A robot vacuum's brush roller has a core 20 mm in diameter with a 9 mm square bore and four slots that hold blades and bristle strips. The slots are open at the ends. This cap closes the driven end and couples the core to the drive shaft, a steel hexagon 5 mm across flats. From the core's end face, the hexagon starts 3 mm inside the core and runs outward; a fixed bearing boss stands 5.3 mm outside. To clean the roller, the user slides it 5.9 mm away from the shaft, which must free it, and puts it back by feel. It turns at 1,200 rpm, with 0.2 N·m at a jam, in dust and hair. We need 60,000 a year.

The 5.9 mm of slide limits everything here. The shaft already reaches 3 mm into the core, so the flange may add less than 2.9 mm. I make it 2.5 mm: the hexagon engages by 5.5 mm and comes free with 0.4 mm to spare. The flange is 21 mm across, so it shuts the slots and keeps blades and strips from creeping out.

A square plug, 8.94 mm wide and 9 mm long, carries the torque into the core's bore. The socket is 5.25 mm across flats at its mouth, loose enough to find by feel. Its corners leave 1.4 mm of wall to the plug's sides. The draft narrows the socket to 5.13 mm at the shaft's end, so the hexagon's six corners touch there first, 1.32 mm from the middle of the socket's flats. At a jam each presses with 200 / (6 × 1.32) = 25 N. The loose fit makes the contact nearly a line, and the draft keeps it much shorter than 5.5 mm until the socket has worn to the shaft, so wear in the socket has to be tested. ABS moulds easily, with draft on both plug and socket, and bonds well with solvent or glue.

The part in OpenSCAD (millimetres):

```openscad
// Drive cap. z = 0 is the flange's outer face, where the shaft enters; the core's end face lies at z = -2.5, and the plug points to -z.

$fn = 96;

DRAFT = 0.6;
AXLE_FLATS = 5;
CORE_D = 20;
CORE_BORE = 9;

FLANGE_Z = -2.5;
PLUG_Z = -11.5;
SOCKET_Z = -9.5;
CORNER_R = 1;
eps = 0.01;


// Square plug with rounded corners; it narrows by the draft from its root to its tip.
module plug(half, r, root, tip) {
    h = root - tip;
    c = half - r;
    hull()
        for (x = [-c, c], y = [-c, c])
            translate([x, y, tip])
                cylinder(h = h, r1 = r - h * tan(DRAFT), r2 = r);
}


// Hexagonal pocket from its mouth at z = 0 to its floor; it narrows by the draft on the way.
module hex_socket(flats, floor_z) {
    function corner_r(z) = (flats / 2 + z * tan(DRAFT)) / cos(30);
    translate([0, 0, floor_z])
        cylinder(h = eps - floor_z, r1 = corner_r(floor_z), r2 = corner_r(eps), $fn = 6);
}


module roller_cap() {
    half = CORE_BORE / 2 - 0.03;
    translate([0, 0, FLANGE_Z])
        cylinder(h = -FLANGE_Z, d = CORE_D + 1);
    plug(half, CORNER_R, FLANGE_Z, PLUG_Z);
}


difference() {
    roller_cap();
    hex_socket(AXLE_FLATS + 0.25, SOCKET_Z);
}
```
